Rain must not enter between a drone's fixed top deck and the hatch behind it. The joint arches over the fuselage. Heights are above ground, sideways places from the centreline.

- The deck's 1.5 mm skin ends flush with the rear face of a frame. The closed hatch stands 1 mm behind that face. From 590 mm up, its sides lean in from the fuselage's line by 2 mm in 100 mm of height.
- The fuselage is 202 mm in half-width here, and its crown is at 709 mm.
- At the sides the arch ends on another seal, whose top is at 591.5 mm.
- Two 6 mm hatch pins enter the frame 186 mm out, at 620 mm. Two screw heads, 7.6 mm across, stand on it 90 mm out, at 690 mm.
- The hatch is closed by hand, so the seal must yield easily.
- 60 are needed a year.

A hand-closed hatch with a 1 mm gap calls for something very soft. I use semi-closed-cell EPDM foam, 1.5 mm thick, so the hatch squeezes it by a third.

It is one flat arch, cut from sheet by laser and glued to the frame's rear face and the deck's cut edge. There is no joint at the crown for water to find. Its outer edge follows the deck, 0.3 mm inside the surface, so all round it covers 1.2 mm of the 1.5 mm skin, and the joint between skin and frame. An edge 0.3 mm inside the hatch's surface would not show, but at the shoulders, where the hatch leans in, it would lie up to 1.7 mm inside the deck's surface and miss the skin by 0.2 mm. Rain could then get between skin and frame. The price is a rim of foam, up to 1.1 mm wide, that shows behind the deck's edge at the shoulders.

The band is 8.7 mm wide all round, and at the shoulders the hatch presses on about 7.6 mm of it. That keeps its inner edge 4 mm from the hatch pins and about 3 mm from the screw heads. Both ends stop at 591.5 mm, where they meet the lower seal and close the corner.

The part in CadQuery (millimetres):

```python
"""Rear frame seal."""

import math
import cadquery as cq

BOND = 0.15
SEAL = 1.5
LEAN = 0.02  # draft of a skin at its parting
PANEL = 4
X = cq.Vector(1, 0, 0)
Z = cq.Vector(0, 0, 1)
HULL = (
    (-790, 84, 374, 542, 82, 82, 2, 2),
    (-750, 108, 348, 567, 104, 108, 2.3, 2.2),
    (-700, 132, 321, 597, 122, 132, 2.8, 2.5),
    (-600, 164, 276, 639, 132, 146, 3.1, 2.9),
    (-450, 193, 222, 683, 118, 108, 3.3, 3.2),
    (-320, 202, 194, 708, 76, 50, 3.6, 3.5),
    (-250, 202, 188, 715, 77, 42, 3.8, 3.5),
    (-80, 202, 188, 724, 86, 42, 4, 3.5),
    (120, 202, 188, 724, 86, 42, 4, 3.5),
    (350, 202, 188, 712, 74, 42, 3.8, 3.5),
    (420, 202, 196, 704, 74, 52, 3.6, 3.5),
    (540, 187, 240, 678, 105, 100, 3.4, 3.2),
    (660, 143, 318, 635, 112, 115, 2.9, 2.7),
    (760, 86, 404, 584, 86, 86, 2.3, 2.3),
)
HATCH_Z = 590
BAY = (-286, 380)  # between the main frames
DECK = (BAY[0] - PANEL, BAY[1] + PANEL)


def between(rows, y):
    """The row at y, on curves that pass through the given rows and never overshoot them."""
    rates = [[(v - u) / (b[0] - a[0]) for u, v in zip(a[1:], b[1:])] for a, b in zip(rows, rows[1:])]
    slopes = [rates[0], *([2 * p * q / (p + q) if p * q > 0 else 0 for p, q in zip(a, b)] for a, b in zip(rates, rates[1:])), rates[-1]]
    k = min(max(sum(r[0] <= y for r in rows) - 1, 0), len(rows) - 2)
    h = rows[k + 1][0] - rows[k][0]
    t = (y - rows[k][0]) / h
    return [(1 + 2 * t) * (1 - t) ** 2 * a + t * (1 - t) ** 2 * h * p + t * t * (3 - 2 * t) * b + t * t * (t - 1) * h * q for a, b, p, q in zip(rows[k][1:], rows[k + 1][1:], slopes[k], slopes[k + 1])]


def row_at(rows, y):
    """A body's row at y, with the height of its flat side in place of the lower shoulder."""
    return between([(*r[:5], r[3] - r[2] - r[4] - r[5], *r[6:]) for r in rows], y)


def shoulder_point(rows, y, up, t):
    """A point of the upper (1) or lower (-1) shoulder, from the centre line (t = 0) to the flat side (t = 1)."""
    w, belly, crown, upper, side, full_upper, full_lower = row_at(rows, y)
    tip, h, n = (crown, upper, full_upper) if up > 0 else (belly, crown - belly - upper - side, full_lower)
    s, c = math.sin(t * math.pi / 2), abs(math.cos(t * math.pi / 2))
    r = (s**n + c**n) ** (-1 / n)
    return cq.Vector(w * r * s, y, tip - up * (h - (h - LEAN * w * r * s) * r * c))


def shoulder_inside(rows, y, up, t, wall):
    """The same point, a wall's thickness under the surface."""
    run = shoulder_point(rows, y, up, min(t + 0.001, 1)) - shoulder_point(rows, y, up, max(t - 0.001, 0))
    normal = Z * up if t == 0 else X if t == 1 else cq.Vector(-run.z, 0, run.x).normalized() * up
    flare = (shoulder_point(rows, y + 0.5, up, t) - shoulder_point(rows, y - 0.5, up, t)).dot(normal)
    return shoulder_point(rows, y, up, t) - normal * (wall * math.hypot(1, flare))


def half_outline(rows, y, wall, side, steps=10):
    """Upper shoulder, flat side and lower shoulder at y."""
    shoulders = []
    for up in (1, -1):
        inside = [shoulder_inside(rows, y, up, k / steps, wall) for k in range(steps + 1)]
        points = [cq.Vector(side * p.x, p.y, p.z) for p in inside]
        ways = [
            cq.Vector(side, 0, -up * LEAN) * ((points[1] - points[0]).Length * up),
            cq.Vector(0, 0, -1) * (points[-1] - points[-2]).Length,
        ]
        shoulders.append(cq.Edge.makeSpline(points[::up], ways[::up], parameters=list(range(steps + 1)), scale=False))
    return shoulders[0], cq.Edge.makeLine(shoulders[0].endPoint(), shoulders[1].startPoint()), shoulders[1]


def stations(rows):
    return [a[0] + (b[0] - a[0]) * k / 3 for a, b in zip(rows, rows[1:]) for k in range(3)] + [rows[-1][0]]


def body(rows, wall=0):
    """The solid through the rows, less a wall all round."""
    return cq.Solid.makeLoft([
        cq.Wire.assembleEdges([*half_outline(rows, y, wall, 1), *half_outline(rows, y, wall, -1)[::-1]])
        for y in stations(rows)
    ])


def hull_cut(y, wall):
    """The room inside the fuselage where the plane across it at y cuts it."""
    plane = cq.Face.makePlane(4000, 4000, (0, y, 0), (0, -1, 0))
    return body(HULL, wall).intersect(plane).Faces()[0]


y = DECK[1]

outer = hull_cut(y, 2 * BOND).clean()  # to cover the edge of the deck's skin
inner = hull_cut(y, 9)
above = cq.Face.makeFromWires(
    cq.Workplane("XZ", origin=(0, y, HATCH_Z + SEAL)).rect(500, 200, centered=(True, False)).val()
)
profile = outer.cut(inner).clean().intersect(above).clean()

result = cq.Workplane("XZ", origin=(0, y, 0)).newObject(profile.Faces()).extrude(-SEAL)
```
